The side skirts of a low warehouse robot are thin sheet, fixed along the top. At the bottom they need a brace, or a boot will push them in.

Datum: the robot's centreline, at the underside of its steel tub.

- The tub's underside is flat to 119 mm each side. It has two 6 mm holes, 105 mm from the centreline.
- Each skirt turns inward at the bottom. The upper face of that hem lies 3 mm below the datum and has a 5.5 mm hole 279 mm out; the skirt's outer face is at 292 mm.
- The skirts must come off with M4 screws from below.
- A battery drawer slides just above the tub's floor, so nothing may stand up into it.
- Load: a push of 300 N inward on either skirt.
- Floor clearance matters: nothing below the hem but screw heads.
- 150 a year.

Tub and hem lie 3 mm apart in height, so a flat 3 mm strip fits between them with no bend. It is laser cut from S235 and welded to the tub, because a screw there would stand up into the drawer's way. Two 6 mm holes match those in the tub; pins through both pairs place the strip for welding.

At each end a 5.4 mm hole takes an M4 clinch nut, so the skirt's screw goes in from below with no loose nut. The strip is 574 mm long and ends 5 mm inside the skirts' outer faces.

Its width of 30 mm is settled by the push. Each end stands 160 mm free of the tub's flat. As a free strut, 30 x 3 mm buckles at about 1.4 kN, more than four times the 300 N.

CAD program (CadQuery, mm):

```python
"""Rear stay. Pinned to the tub by two holes and welded, so that no screw stands into the battery drawer's way.

z = 0 is the strip's underside, which lies on the hems; the tub's underside is at z = 3.
"""

import cadquery as cq

CLEAR = {3: 3.4, 4: 4.5, 5: 5.5, 6: 6.6, 8: 9, 10: 11}  # ISO 273 medium
CLINCH_HOLE = {3: 4.2, 4: 5.4, 5: 6.4, 6: 8.7}
STEEL = 3
STAY_X = 105
STAY_FOOT_X = 279


def pm(v):
    return -v, v


stay = (
    cq.Workplane("XY")
    .box(2 * (STAY_FOOT_X + 8), 2 * 15, STEEL, centered=(True, True, False))
    .edges("|Z")
    .fillet(3)
)
stay = (
    stay.faces(">Z")
    .workplane(origin=(0, 0, STEEL))
    .pushPoints([(x, 0) for x in pm(STAY_X)])
    .hole(CLEAR[5] + 0.5)
)
stay = (
    stay.faces(">Z")
    .workplane(origin=(0, 0, STEEL))
    .pushPoints([(x, 0) for x in pm(STAY_FOOT_X)])
    .hole(CLINCH_HOLE[4])
)

result = stay
```
